Oil passages drilled into the aluminium body of a hydraulic prosthetic ankle have to be closed for good where the drill came in. Each mouth is a reamed 3.00 mm seat with 1.8 mm of depth for the closure, and a 2 mm passage goes on behind it. Nothing may stand out of the body, because a sock slides over it. Oil pushes outward with up to 230 bar at the proof load, and rain and sweat reach the outer face. There are five such mouths in every ankle, so 6,000 closures a year.

At 230 bar the oil pushes on the 3 mm seat with 23 × 7.07 = 163 N. The wall of a plug 1.8 mm long has 17 mm², so the joint must hold 9.6 MPa in shear.

A plain solid pin can do that without a thread, for which the seat is too short. It is 3.04 mm in diameter, so it goes in with 0.04 mm of interference, and retaining compound fills the surface marks and seals. The push-out force still has to be tested on sample bodies.

At 1.8 mm long it fills the seat and ends level with the mouth, while the step to the 2 mm passage stops it on the way in.

It is parted off from stainless 303 bar, which is harder than the body and resists rust. Tumbling breaks the edges, so the plug has no turned chamfer to shorten its grip.

CAD program (OpenSCAD, mm):

```openscad
// Ankle plug.

$fn = 96;

PRESS = 0.04;
PLUG = [3, 3.4];

ANKLE_PLUG = [PLUG[0], 1.8];
d = ANKLE_PLUG[0] + PRESS;
length = ANKLE_PLUG[1];

translate([0, 0, -length])
    cylinder(d = d, h = length);
```
